Every newton metre that a small wing servo delivers goes through this last gear, fixed on the output shaft. Depths are below the ball bearing's face.
- Driving pinion: 9 teeth, module 0.4, 25°, profile shift 0.55, at 5.9 mm centres, with teeth down to more than 3.5; reduction 2.33:1.
- Shaft seat: 3.9 mm round with two flats 3.1 mm apart.
- Bearing: inner ring 5.1 mm outside, outer ring 6.9 mm inside. The gear must hold the inner ring in place and never touch the outer one.
- Room: a round well of 8.8 mm; another wheel turns at 3.6.
- 0.81 N m at occasional stalls, 0.2 N m lasting.
- Play here shows fully at the arm.

Twenty-one teeth give the 2.33:1. The force along the tooth normal is 0.81 N m / 3.81 mm = 213 N, so the gear uses nearly all the depth it has: 3.2 mm of teeth, ending 0.25 mm above the next wheel. It is hobbed from 16MnCr5 and case-hardened.

A shift of -0.79 suits the 5.9 mm centres, and tips of 8.56 mm leave 0.12 mm to the well. The teeth are thinned by only 0.006 mm, because nothing divides their play.

On the bearing side stands a boss 5.1 mm across and 0.15 mm high. It presses on the inner ring alone; without it the gear's face would rub the outer ring.

The bore repeats the shaft's round and flats, 0.02 mm smaller. The flats carry the torque and the press fit holds the gear along the shaft. The bore is gauged after hardening.

The part in build123d (millimetres):

```python
"""Output gear. It stands on the boss that holds the bearing's inner ring against the shaft's head."""

import math
from build123d import *

COARSE = 0.4
OUTPUT_WHEEL = (COARSE, 21, -0.79, 25)
OUTPUT_WHEEL_D = 8.56
BACKLASH = 0.006  # off each tooth; with the play of bores and bush the output has about 0.8 degrees
WHEEL_GAP, OUTPUT_GAP = 0.15, 0.25  # between the wheels; under the output wheel, which floats with its shaft
HUB = 0.1
BRASS_WHEEL_W, SECOND_WHEEL_W, THIRD_WHEEL_W, FOURTH_WHEEL_W = 0.65, 0.5, 0.7, 1.8
DECK = 24.9
BEARING_LEVEL = 32.7
STEP = DECK + BRASS_WHEEL_W + WHEEL_GAP
THIRD_LEVEL = STEP + SECOND_WHEEL_W + WHEEL_GAP
FOURTH_LEVEL = THIRD_LEVEL + THIRD_WHEEL_W + WHEEL_GAP
OUTPUT_LEVEL = FOURTH_LEVEL + HUB + FOURTH_WHEEL_W + OUTPUT_GAP
INNER_RING_D = 5.1
DRIVE_D = 3.9
DRIVE_FLATS = 3.1
DRIVE_PRESS = 0.02
OUTPUT_WHEEL_W = BEARING_LEVEL - WHEEL_GAP - OUTPUT_LEVEL
BASE = (Align.CENTER, Align.CENTER, Align.MIN)


def polar(r, angle):
    return r * math.cos(angle), r * math.sin(angle)


def half_tooth(gear, r, thin=BACKLASH):
    """Half the angle that an involute tooth spans at radius r."""
    module, teeth, shift, angle = gear
    alpha = math.radians(angle)
    roll = math.acos(min(module * teeth / 2 * math.cos(alpha) / r, 1))
    return (math.pi / 2 + 2 * shift * math.tan(alpha) - thin / module) / teeth + math.tan(alpha) - alpha - math.tan(roll) + roll


def toothed(gear, outside, thin=BACKLASH, relief=0):
    """A spur gear's outline with round roots and a tooth on +x."""
    module, teeth, shift, angle = gear
    tip, root = outside / 2 + relief, module * (teeth / 2 - 1.25 + shift) + relief
    start = max(module * teeth / 2 * math.cos(math.radians(angle)), root + 0.25 * module)
    radii, pitch = [start + (tip - start) * f for f in (0, 0.2, 0.55, 1)], math.tau / teeth
    with BuildSketch(mode=Mode.PRIVATE) as outline:
        with BuildLine():
            for k in range(teeth):
                rising = [polar(r, k * pitch - half_tooth(gear, r, thin)) for r in radii]
                falling = [polar(r, k * pitch + half_tooth(gear, r, thin)) for r in reversed(radii)]
                Spline(*rising)
                ThreePointArc(rising[-1], polar(tip, k * pitch), falling[0])
                Spline(*falling)
                ThreePointArc(falling[-1], polar(root, (k + 0.5) * pitch), polar(start, (k + 1) * pitch - half_tooth(gear, start, thin)))
        make_face()
    return outline.sketch


def two_flats():
    """The output wheel's bore, with its flats toward +y and -y."""
    with BuildSketch(mode=Mode.PRIVATE) as bore:
        Circle((DRIVE_D - DRIVE_PRESS) / 2)
        Rectangle(DRIVE_D, DRIVE_FLATS - DRIVE_PRESS, mode=Mode.INTERSECT)
    return bore.sketch


with BuildPart() as gear:
    Cylinder(INNER_RING_D / 2, WHEEL_GAP, align=BASE)
    extrude(Plane.XY.offset(WHEEL_GAP) * toothed(OUTPUT_WHEEL, OUTPUT_WHEEL_D), amount=OUTPUT_WHEEL_W)
    extrude(two_flats(), amount=WHEEL_GAP + OUTPUT_WHEEL_W, mode=Mode.SUBTRACT)

result = gear.part
```
